The robot's battery leaves through an opening in the rear panel, 440 mm wide and 130 mm high. This part closes it.

Take the opening's centre as datum. Blind M4 threads sit in the panel at x = ±42, ±126 and ±210 on y = ±75, and at x = ±230 on y = 0. A sponge seal goes between, with rings 8 mm in diameter and 2 mm high round the screws to set its squeeze.

Handles start 90 mm above the centre, the panel's lower edge is 89.5 mm below it, and the panel ends 257 mm to each side. Two bow handles stand further out and meet a wall behind first, so the part carries no load beyond the seal's push.

Rain, dust and sun; IP54. It is taken off with a hand tool whenever the battery is changed. Yearly need: 50.

With no load but the sponge's push, a flat sheet is enough: 5052-H32, 1.5 mm, laser-cut and powder coated. A hinged door would need a latch that presses evenly along 440 mm; the fourteen threads do that already, at 84 mm pitch along the long sides.

The plate overlaps the opening by 20 mm all round, which makes it 480 x 170 mm. The screws then run down the middle of that land, 10 mm from the plate's edge and 10 mm from the opening, with sponge on both sides of each. The top edge stays 5 mm under the handles.

The holes are 4.3 mm, close round an M4, so that the lip of a bonded seal under each head has metal beneath it. Corners of 10 mm radius spare the hands that lift it off.

The model, in FreeCAD:

```python
"""Hatch."""

import FreeCAD as App
import Part
from FreeCAD import Vector

SKIN_T = 1.5
SEALED = {4: 4.3, 6: 6.4, 8: 8.4}  # close holes, which carry the lip of a bonded seal all round
HATCH = (440, 130)
HATCH_LAND = 20
HATCH_SCREW_X = (-210, -126, -42, 42, 126, 210)


def holes(shape, points, d):
    """Through holes along z, in the part that is being built."""
    return shape.cut([Part.makeCylinder(d / 2, 400, Vector(x, y, -200)) for x, y in points])


HATCH_SCREWS = [(x, s * (HATCH[1] + HATCH_LAND) / 2) for s in (-1, 1) for x in HATCH_SCREW_X] + [(s * (HATCH[0] + HATCH_LAND) / 2, 0) for s in (-1, 1)]


def hatch_plate():
    length, width = [size + 2 * HATCH_LAND for size in HATCH]
    plate = Part.makeBox(length, width, SKIN_T, Vector(-length / 2, -width / 2, 0))
    corners = [e for e in plate.Edges if e.BoundBox.ZLength > SKIN_T / 2]
    return plate.makeFillet(10, corners)


hatch = holes(hatch_plate(), HATCH_SCREWS, SEALED[4])

result = hatch
Part.show(result)
```
